This piece joins the rod of a hydraulic ankle damper to a 10 mm cross pin in the foot, and it takes up to 11.7 kN along the rod while swinging about 25°, outdoors and wet. With the pin's centre as datum, the foot's ears stand 21.4 mm apart and leave a 12 mm radius free round the pin; two lined bushes, 12 mm outside, 9 mm long including an 18 × 1 mm flange, go in from the sides; and the rod's 11 mm shoulder seats 20 mm up, with an M8 × 1 stud 13.5 mm long whose first 7 mm is a thin waist, tightened to 9 kN. Opposite the rod, within 21 mm of the pin, it must hold a 9.5 mm wide rubber bumper and let the hollow rod breathe out behind it; 600 a year.

The load and the sliding pivot call for hardened 420 stainless, milled from bar, with the bore ground for the bushes.

The barrel is 19 mm in diameter, leaving 3.5 mm round the 12 mm bore. It is 19 mm long: with two 1 mm flanges it fills the 21.4 mm between the ears with 0.4 mm of play.

The neck is 12.6 mm across, with flats at 11.2 mm. An 8.1 mm well, 7 mm deep, clears the stud's waist, so the waist can stretch and the thread starts below it. The neck's section there is 68 mm². Even with clamp and load added in full, 20.7 kN gives 305 MPa, well within hardened 420.

Opposite the neck, a lug 14 mm wide has a 9.6 mm slot between two 2.2 mm cheeks for the bumper. A 2 mm hole joins the slot to the bore, and so to the hollow rod.

The part in FreeCAD (millimetres):

```python
"""Rod eye."""

import math
import FreeCAD as App
import Part
from FreeCAD import Vector

PIVOT_BUSH = (10, 12, 9, 18)
BUSH_LEAD = 0.6
EYE_R, EYE_HALF, EYE_BASE, EYE_SEAT = 9.5, 9.5, 10.2, 20
EYE_NECK, EYE_FLATS, EYE_WELL = 12.6, 11.2, 8.1  # the well lies round the waist of the rod's stud
LUG_HALF, LUG_SLOT, LUG_R, LUG_AT, LUG_BROW = 7, 4.8, 6.8, (-2.7, -12), -11.5
EYE_VENT = (-4, 2)
ROD_END = 8
WAIST_L = 7
EYE_FILLET = 3.3


def at(y, z):
    """A point of a side profile, on the left face of the lug."""
    return Vector(-LUG_HALF, y, z)


def blend(y, way):
    """The fillet between the barrel and an upright flat at y, above (1) or below (-1) the axis."""
    reach = EYE_R + EYE_FILLET
    cy = y + math.copysign(EYE_FILLET, y)
    cz = way * math.sqrt(reach**2 - cy**2)
    centre = at(cy, cz)
    rim = at(cy * EYE_R / reach, cz * EYE_R / reach)
    flat = at(y, cz)
    middle = centre + (rim + flat - centre * 2).normalize() * EYE_FILLET
    return rim, flat, Part.Arc(rim, middle, flat).toShape()


def eye_neck():
    neck = Part.makeCylinder(EYE_NECK / 2, EYE_SEAT - EYE_BASE, Vector(0, 0, EYE_BASE))
    flats = Part.makeBox(EYE_NECK + 1, EYE_FLATS, EYE_SEAT,
                         Vector(-(EYE_NECK + 1) / 2, -EYE_FLATS / 2, EYE_BASE - 1))
    return neck.common(flats)


def eye_crown():
    half = EYE_FLATS / 2
    rim_r, flat_r, arc_r = blend(half, 1)
    rim_l, flat_l, arc_l = blend(-half, 1)
    wire = Part.Wire([
        arc_r,
        Part.makeLine(flat_r, at(half, EYE_BASE)),
        Part.makeLine(at(half, EYE_BASE), at(-half, EYE_BASE)),
        Part.makeLine(at(-half, EYE_BASE), flat_l),
        arc_l,
        Part.makeLine(rim_l, at(0, 1)),
        Part.makeLine(at(0, 1), rim_r),
    ])
    return Part.Face(wire).extrude(Vector(2 * LUG_HALF, 0, 0))


def eye_lug():
    y, z = LUG_AT
    rim, flat, arc = blend(y + LUG_R, -1)
    left, right = at(roof, z), at(y + LUG_R, z)
    wire = Part.Wire([
        Part.makeLine(at(roof, 0), left),
        Part.Arc(left, at(y, z - LUG_R), right).toShape(),
        Part.makeLine(right, flat),
        arc,
        Part.makeLine(rim, at(0, -1)),
        Part.makeLine(at(0, -1), at(roof, 0)),
    ])
    return Part.Face(wire).extrude(Vector(2 * LUG_HALF, 0, 0))


roof, bore = LUG_AT[0] - LUG_R, PIVOT_BUSH[1]

eye = Part.makeCylinder(EYE_R, 2 * EYE_HALF, Vector(-EYE_HALF, 0, 0), Vector(1, 0, 0))
eye = eye.fuse(eye_lug()).fuse(eye_crown()).fuse(eye_neck()).removeSplitter()

# slot between the lugs
eye = eye.cut(Part.makeBox(2 * LUG_SLOT, 60, 40, Vector(-LUG_SLOT, -30, LUG_BROW - 40)))

# bore for the pivot bush, with a lead at each end
bore_profile = Part.makePolygon([
    Vector(-EYE_HALF, 0, 0),
    Vector(-EYE_HALF, bore / 2 + BUSH_LEAD, 0),
    Vector(-EYE_HALF + BUSH_LEAD, bore / 2, 0),
    Vector(EYE_HALF - BUSH_LEAD, bore / 2, 0),
    Vector(EYE_HALF, bore / 2 + BUSH_LEAD, 0),
    Vector(EYE_HALF, 0, 0),
    Vector(-EYE_HALF, 0, 0),
])
eye = eye.cut(Part.Face(bore_profile).revolve(Vector(0, 0, 0), Vector(1, 0, 0), 360))

# hole for the rod's stud, with the well at its mouth
eye = eye.cut(Part.makeCylinder(ROD_END / 2, EYE_SEAT))
eye = eye.cut(Part.makeCylinder(EYE_WELL / 2, WAIST_L, Vector(0, 0, EYE_SEAT - WAIST_L)))

# vent from the slot into the bore
eye = eye.cut(Part.makeCylinder(EYE_VENT[1] / 2, -LUG_BROW, Vector(0, EYE_VENT[0], LUG_BROW)))

result = eye
Part.show(result)
```
